A vehicle raises racks with two cross tubes that rock back and forth. Forks on the tubes push upright links; this part is one cheek of such a fork.

Requirements, from the tube's axis:
- The tube is 40 mm in outside diameter and turns 30 degrees either side of level.
- The link pin, 20 mm in diameter, must rise 60 mm over that swing.
- The two cheeks stand 22 mm apart, and the pin grips 38.6 mm over both.
- A 5 mm spring pin, 15.5 mm from the link pin towards the tube, keeps the pin's head from turning.
- Both cheeks' pin holes must line up.
- Load on one cheek: up to 4.7 kN, upright, with the arm raised.
- 2,400 a year.

A rise of 60 mm over 60 degrees, centred on level, makes the arm 30/sin 30 = 60 mm long. The pin's grip, less the gap and 0.6 mm of play, leaves 8 mm for each cheek.

That makes it a flat part, laser-cut from S355. The outline is a belt round two circles, 30 mm radius at the tube and 20 at the pin, so material follows the bending. With the arm 30 degrees up, 4.7 kN gives 4.07 x 60 = 244 N m at the tube. Even counting only the metal beside the tube's hole, 244,000/3,330 is 73 MPa.

The tube's hole is 40.4 mm, loose enough to slide on for welding. Welding pulls the cheeks about, so the pin holes are reamed in line through both afterwards, in the fixture that sets the angles. A small chamfer leads the pin in.

The part in build123d (millimetres):

```python
"""Lift arm."""

import math
from build123d import *

def sin(degrees):
    return math.sin(math.radians(degrees))


def cos(degrees):
    return math.cos(math.radians(degrees))


def polar(radius, angle, centre=(0, 0)):
    return centre[0] + radius * cos(angle), centre[1] + radius * sin(angle)


def bearing_to(a, b):
    return math.degrees(math.atan2(b[1] - a[1], b[0] - a[0]))


LEAD_IN = 0.4  # chamfer at the mouth of a seat
WEB = 8
WELD_GAP = 0.4
ARM = 60
TUBE_D = 40
LOCK_D = 5
LOCK_AT = 15.5
EYE_R = 21
ARM_HUB_R = 30
PIN_D = 20


def holes(points, d, plane=Plane.XY, depth=None):
    with Locations(*[plane.location * Pos(p) for p in points]):
        Hole(d / 2, depth)


def seats(points, d, plane):
    """Reamed or bored through, with a lead-in at the plane."""
    with Locations(*[plane.location * Pos(p) for p in points]):
        CounterSinkHole(d / 2, d / 2 + LEAD_IN, counter_sink_angle=90)


def belt(*circles):
    """The outline of a belt laid anticlockwise round circles (x, y, radius)."""
    leaves = [bearing_to(a, b) - math.degrees(math.acos((a[2] - b[2]) / math.dist(a[:2], b[:2]))) for a, b in zip(circles, circles[1:] + circles[:1])]
    with BuildSketch() as sketch:
        with BuildLine():
            for k, (a, b) in enumerate(zip(circles, circles[1:] + circles[:1])):
                CenterArc(a[:2], a[2], leaves[k - 1], (leaves[k] - leaves[k - 1]) % 360)
                Line(polar(a[2], leaves[k], a), polar(b[2], leaves[k], b))
        make_face()
    return sketch.sketch


def locks(pins):
    """Where the spring pins stand, on the way from each pin to the hub."""
    return [polar(math.hypot(*p) - LOCK_AT, bearing_to((0, 0), p)) for p in pins]


def bell_crank_plate(*pins):
    with BuildPart() as part:
        extrude(belt((0, 0, ARM_HUB_R), *[(*p, EYE_R - 1) for p in pins]), WEB / 2, both=True)
        holes([(0, 0)], TUBE_D + WELD_GAP)
        seats(pins, PIN_D, Plane.XY.offset(WEB / 2))
        holes(locks(pins), LOCK_D)
    return part.part


result = bell_crank_plate((ARM, 0))
```
